A gloved thumb pushes this button 5 mm down the front of a pipette to shed the tip. Heights are from the handle's foot, depths forward from its axis.

The button slides over a convex fascia, 16.1 mm deep in the middle and 13.3 at 10 mm to either side. The cap's underside is above it, at 108. Behind the fascia, the shell has a slot 6.78 wide from height 95.16 to 106.04, whose ends must stop the button both ways. The fascia's own slot, 7.1 wide from 95.0 to 106.2, should be hidden at rest.

Inside, the button drives a flat steel rod 1.5 thick. The rod's head is 10 wide, with its front face at depth 12, its top edge at 104.9 and a Ø2.2 hole at 102.3. A spring holds the rod up with 4.5 N.

Shedding takes about 15 N, but allow 45 N for a hard push. It is only wiped. Make 20,000 a year.

The thumb needs a broad ledge, while only a narrow stem can pass the slot. The button is therefore an oval bowl about 21 mm wide that stands some 8 mm off the fascia, with a stem behind. Its top slopes down toward the front and its edge is rounded. It covers the slot at rest.

It is moulded in ABS, with a hollow back and a wall of about 1.4 mm that thickens to 1.9 at the front. The stem's cheeks are about as thick as the top wall they run into, the filling between them makes some 4 mm of solid ABS under the top face, and its boss is solid at the foot, so a polished face would show sink marks. The cavity therefore has a fine texture, which hides shallow ones. Whether it also hides the sink over the filling is to be seen on the first mouldings. The back clears the fascia by 0.25 mm, so the two don't rub.

The stem is 5.8 mm high, which leaves the 5 mm of travel in the slot. It consists of a Ø4 boss between two 1.3 mm cheeks, and is filled between them from the boss's middle up. Cheeks and filling hook 1.5 mm over the rod's top edge and carry the push. They are 1.1 mm high there, which is too weak for 45 N with the cheeks alone: 22.5 N on each, 0.75 mm out, would bend them at 64 MPa, and ABS yields at about 45. The filling makes them one hook, rooted over its full width of 6.4 mm, which sees 45 × 0.75 / (6.4 × 1.1² / 6) = 26 MPa, and whether it bears 45 N is to be tested. The screw, a 2 × 8 from behind, holds the button on.

CAD program (CadQuery, mm):

```python
"""Ejector button."""

import math
import cadquery as cq

SIDES = (-1, 1)
DRAFT = 0.7
LONG_SCREW = 8
PILOT_D = 1.6
BOSS_D = 4.2
TOP = 108
HANDLE = [  # height, half width, depth to the front, depth to the rear, fullness
    (0, 12.3, 12.3, 12.3, 0.56),
    (18, 13, 13.2, 14, 0.59),
    (36, 13.6, 14, 16, 0.61),
    (54, 14, 14.3, 17.5, 0.62),
    (72, 14.4, 14.4, 18.5, 0.62),
    (90, 14.6, 14.4, 22, 0.62),
    (TOP, 14.7, 14.4, 33, 0.62),
]
FASCIA_OUT = 1.7
BUTTON_Y, BUTTON_SLOPE, BUTTON_STRETCH = -10.5, 12, 1.3
BUTTON = [(0, 93.6), (4.6, 94.4), (7.6, 95.9), (9.7, 99), (10.7, 103), (10.9, 110)]  # radius, z
BUTTON_WALL = 1.4
BUTTON_GAP = 0.25
STEM_W, STEM_FROM, STEM_TO, STEM_SCREW_Z, CHEEK_T = 6.4, 100.2, 106, 102.3, 1.3
ROD_T = 1.5
ROD_TO = 104.9
HEAD_Y = -12


def standing(x, z, tip, root, wide, high=None, draft=DRAFT):
    """A drafted boss along Y, or a rib if it has a height; the sizes hold at its tip."""
    more = 2 * abs(root - tip) * math.tan(math.radians(draft))
    base = cq.Workplane(cq.Plane((x, root, z), (1, 0, 0), (0, tip - root, 0)))
    if high:
        base = base.rect(wide + more, high + more)
    else:
        base = base.circle((wide + more) / 2)
    return base.extrude(abs(tip - root), taper=draft)


def pilot(x, z, mouth, bottom, d=PILOT_D):
    """A screw's cored pilot hole along Y."""
    return standing(x, z, bottom, mouth, d - 0.06)


def hull(offset=0):
    """The handle's front half as a solid, grown or shrunk by offset."""
    sections = []
    for z, half, front, _, full in HANDLE:
        a, b = half + offset, -front - offset
        section = (
            cq.Workplane("XY", origin=(0, 0, z))
            .bezier([(a, 0.5), (a - 0.02 * abs(b), full * b), (full * a, b), (0, b)])
            .bezier([(0, b), (-full * a, b), (-a + 0.02 * abs(b), full * b), (-a, 0.5)])
            .close()
        )
        sections.append(section.val())
    return cq.Workplane(obj=cq.Solid.makeLoft(sections))


def button(under=0):
    """The thumb button, an oval bowl with a sloping top; or what lies about so deep under its skin, and 1.3 times as deep at the front."""
    bowl = [(max(r - under * min(r / 9, 1), 0), z + under * max(1 - r / 12, 0) ** 0.5) for r, z in BUTTON]
    slope = math.radians(BUTTON_SLOPE)
    above = (
        cq.Workplane(cq.Plane((0, 0, TOP + 0.3 - 1.05 * under), (1, 0, 0), (0, -math.sin(slope), math.cos(slope))))
        .rect(60, 60)
        .extrude(20)
    )
    part = (
        cq.Workplane("XZ")
        .spline(bowl)
        .lineTo(0, bowl[-1][1])
        .close()
        .revolve(360, (0, 0, 0), (0, 1, 0))
        .cut(above)
    )
    part = part.faces("%PLANE").edges().fillet(1.8 - under)
    part = part.intersect(cq.Workplane("XZ").rect(60, 400).extrude(30))
    stretch = cq.Matrix([[1, 0, 0, 0], [0, BUTTON_STRETCH, 0, BUTTON_Y], [0, 0, 1, 0]])
    return cq.Workplane(obj=part.val().transformGeometry(stretch))


# hollow behind, but for its stem: a boss between two cheeks, filled from the boss's middle up
hollow = button(BUTTON_WALL).union(hull(FASCIA_OUT + BUTTON_GAP))
hollow = hollow.cut(standing(0, STEM_SCREW_Z, HEAD_Y, -26, BOSS_D - 0.2, draft=0.5))
for s in SIDES:
    hollow = hollow.cut(
        standing(s * (STEM_W - CHEEK_T) / 2, (STEM_FROM + STEM_TO) / 2, BUTTON_Y, -26, CHEEK_T, STEM_TO - STEM_FROM, draft=0.5)
    )

# the filling makes one hook of the cheeks' ends, and backs it over its full width
hollow = hollow.cut(standing(0, (STEM_SCREW_Z + STEM_TO) / 2, BUTTON_Y, -26, STEM_W - CHEEK_T, STEM_TO - STEM_SCREW_Z, draft=0.5))

# the hook rests on the rod's top edge
rod = cq.Workplane("XY").box(STEM_W + 1, 2 * ROD_T, 6, centered=(True, False, False)).translate((0, HEAD_Y, ROD_TO - 6))

thumb = (
    button()
    .cut(cq.Workplane("XY", origin=(0, 0, TOP - 0.2)).rect(80, 80).extrude(10))
    .cut(hollow)
    .cut(rod)
    .cut(pilot(0, STEM_SCREW_Z, HEAD_Y, HEAD_Y - LONG_SCREW - 1))
)

result = thumb
```
